Each side of a welding machine's cabinet needs a closing panel that one person can take off for service. We build 200 a year.

Heights are from the floor; lengths are from the middle of the opening.

- **Opening:** 1,040 mm long, between fixed corner covers. The table's underside is at 888 mm, its edge stands 15 mm out from the frame's face, and the cabinet's skirt ends at 80 mm.
- **Frame:** a flat face with M5 threads at ±490 mm, at heights of 130 and 848 mm.
- **Shield:** a 7.7 kg outer sheet stands 12.5 mm off the panel on four round posts, 7.2 mm in diameter, with M5 threads, at ±340 mm and heights of 220 and 760 mm. It is screwed on from behind and stays on the panel.
- **Light bar:** stuck on low down. Its lead passes a rubber grommet for a 16 mm hole, at 0 and 185 mm high.

The panel sees spatter and dust, but no load beyond its own weight and the shield's.

Panel and shield come off together, so weight in the hands decides the detail. In 1.5 mm DC01 the panel weighs 1.034 x 0.807 m x 11.8 kg/m² = 9.8 kg, and 17.5 kg with its shield.

The two lower screw holes are therefore open downwards, as forks 6.6 mm wide. The panel stands on the lower screws while the upper ones go in or come out, and nobody has to hold it up. To take it off, one loosens the lower screws by two turns, leans the panel's top out past the table's edge and lifts it 60 mm.

It is a flat laser-cut blank without bends: the frame backs it at top and bottom, and the shield's posts tie the two sheets together. At 1,034 mm long it leaves 3 mm at each end of the opening. It runs from 80 to 887 mm, 1 mm under the table.

The holes for the frame's M5 screws are 6.6 mm wide, which gives a welded frame some room for error. The lead's hole is 16 mm.

Round 6.6 mm holes would not do in two places:

- **Shield's holes:** at 6.6 mm they would leave the 7.2 mm posts a rim only 0.3 mm wide, which the screws would crush, and the shield would then work loose. These four are 5.5 mm, which leaves a rim of 0.85 mm; both sheets are laser-cut and need no more room.
- **Upper holes:** on its forks the panel sits 0.8 mm low, and the upper screws would just touch the tops of round holes. If the frame's upper threads sat any higher, the panel would have to be lifted to start them. These two are upright slots of 6.6 x 10 mm, which leave 1.7 mm above the screws.

The part in CadQuery (millimetres):

```python
"""Side panel. Its forks stand on the two lower screws while the upper ones go in or come out."""

import cadquery as cq


def pm(half, middle=0):
    """The two values half to either side of middle."""
    return (middle - half, middle + half)


def grid(firsts, seconds):
    return [(a, b) for a in firsts for b in seconds]


CLEAR = {3: 3.4, 4: 4.5, 5: 5.5, 6: 6.6, 8: 9}  # ISO 273 medium
SKIRT_Z = 80
TABLE_Z = 900
TABLE_T = 12
UNDER_TABLE = TABLE_Z - TABLE_T
SKIN_TOP = UNDER_TABLE - 1
SKIN = 1.5
SIDE_Y, SIDE_HALF = 35, 520  # middle and half length of the side openings
SHIELD_POSTS = grid(pm(340), (220, 760))
LIGHT_BAR_LEAD, LIGHT_BAR_HOLE = 185, 16
TUBE = 60
PAD = (40, 60, 10)
BASE_Z, TOP_Z = 130, UNDER_TABLE - PAD[2] - TUBE / 2
SIDE_TAPS = pm(490, SIDE_Y)  # beside the shields

screws = [y - SIDE_Y for y in SIDE_TAPS]

panel = (
    cq.Workplane("YZ")
    .moveTo(0, (SKIRT_Z + SKIN_TOP) / 2)
    .rect(2 * (SIDE_HALF - 3), SKIN_TOP - SKIRT_Z)
    .extrude(SKIN)
    .edges("|X")
    .fillet(2)
)

panel = (
    panel
    .pushPoints(grid(screws, [BASE_Z]))
    .circle(CLEAR[6] / 2)
    .cutBlind(SKIN)
    .pushPoints(grid(screws, [(SKIRT_Z + BASE_Z) / 2]))
    .rect(CLEAR[6], BASE_Z - SKIRT_Z)
    .cutBlind(SKIN)
    .pushPoints(grid(screws, [TOP_Z]))
    .slot2D(10, CLEAR[6], 90)  # upright slot, as the panel sits low on its forks
    .cutBlind(SKIN)
    .pushPoints(SHIELD_POSTS)  # the posts need the rim
    .circle(CLEAR[5] / 2)
    .cutBlind(SKIN)
    .pushPoints([(0, LIGHT_BAR_LEAD)])  # the light bar's lead
    .circle(LIGHT_BAR_HOLE / 2)
    .cutBlind(SKIN)
)

result = panel
```
